To release a power supply from its rack, a thumb pushes sideways on the end of a steel latch leaf, with up to 20 N. This part is the touch surface on that end. The leaf's tongue is 0.65 mm thick and 12 mm wide, with two 3.1 mm holes 5.5 and 13.5 mm from its tip. It widens to 16 mm at 19 mm from the tip, and a crank begins just over 20 mm from the tip. On the side away from the thumb, a fitted mains plug stands 2.7 to 4.2 mm from the tongue's middle plane. The part must clear the plug at rest, yet meet it before the tongue has moved 3 mm, so that the latch stays shut while the cord is in. It is handled indoors, with dry or gloved hands; 60,000 a year.

PC-ABS V0 is moulded straight over the tongue, so there is nothing to glue or clip. Plastic fills the two holes and keys the tab against being pulled off.

The thickness comes from the plug. At 4 mm, the tab's face is 2 mm from the tongue's middle plane. That leaves 0.7 to 2.2 mm to the plug: free at rest, and blocked well within 3 mm of travel. It also puts 1.7 mm of plastic on each face of the steel.

The tab is 20.2 mm long and 17 mm wide, with 2.5 mm of plastic beyond the tongue's edges. It stops 0.5 mm short of the leaf's wider part, which leaves flat steel for the mould to close on before the crank.

Three curved ribs, 0.35 mm high, give the thumb grip on the pushed face. The outer corners have a 3 mm radius and the edges 1 mm.

The model, in CadQuery:

```python
"""Thumb tab. The tongue's tip is at x = -27.5 and its crank lies towards +x; its middle plane is y = 7.5, and the thumb pushes towards +y."""

import cadquery as cq

RIVET_HOLE = 3.1
LEAF, LEAF_Z = 0.65, 17.5
TONGUE_W, TONGUE_END, TONGUE_HOLES = 12, -27.5, (-14, -22)  # tongue
THUMB_X, THUMB_Y, THUMB_T, THUMB_W, THUMB_R = (-29.2, -9), 7.5, 4, 17, 3  # a fitted mains plug stands in the tab's way
RIB_X, RIB_PITCH, RIBS, RIB_L, RIB_BOW, RIB_W, RIB_H = -13.6, 5.6, 3, 12, 1.5, 0.9, 0.35


def make_tongue():
    shoulder = THUMB_X[1] + 0.5
    return (
        cq.Workplane("XZ", origin=(0, THUMB_Y, 0))
        .moveTo((TONGUE_END + shoulder) / 2, LEAF_Z)
        .rect(shoulder - TONGUE_END, TONGUE_W)
        .pushPoints([(x, LEAF_Z) for x in TONGUE_HOLES])
        .circle(RIVET_HOLE / 2)  # they key the tab
        .extrude(LEAF / 2, both=True)
    )


def make_rib(x):
    """Bowed rib of even width, with ends square to its middle line."""
    radius = (RIB_L**2 / 4 + RIB_BOW**2) / (2 * RIB_BOW)
    dx = RIB_W / 2 * (radius - RIB_BOW) / radius
    dz = RIB_W / 2 * (RIB_L / 2) / radius
    outer, inner = RIB_L / 2 + dz, RIB_L / 2 - dz
    return (
        cq.Workplane("XZ", origin=(0, THUMB_Y - THUMB_T / 2, 0))
        .moveTo(x - dx, LEAF_Z - outer)
        .threePointArc((x - RIB_BOW - RIB_W / 2, LEAF_Z), (x - dx, LEAF_Z + outer))
        .lineTo(x + dx, LEAF_Z + inner)
        .threePointArc((x - RIB_BOW + RIB_W / 2, LEAF_Z), (x + dx, LEAF_Z - inner))
        .close()
        .extrude(RIB_H)
    )


tab = (
    cq.Workplane("XZ", origin=(0, THUMB_Y, 0))
    .moveTo(sum(THUMB_X) / 2, LEAF_Z)
    .rect(THUMB_X[1] - THUMB_X[0], THUMB_W)
    .extrude(THUMB_T / 2, both=True)
    .edges("|Y")
    .edges("<X")
    .fillet(THUMB_R)
)
tab = tab.faces("|Y").edges("not >X").fillet(1)
for i in range(RIBS):
    tab = tab.union(make_rib(RIB_X - i * RIB_PITCH))

result = tab.cut(make_tongue())
```
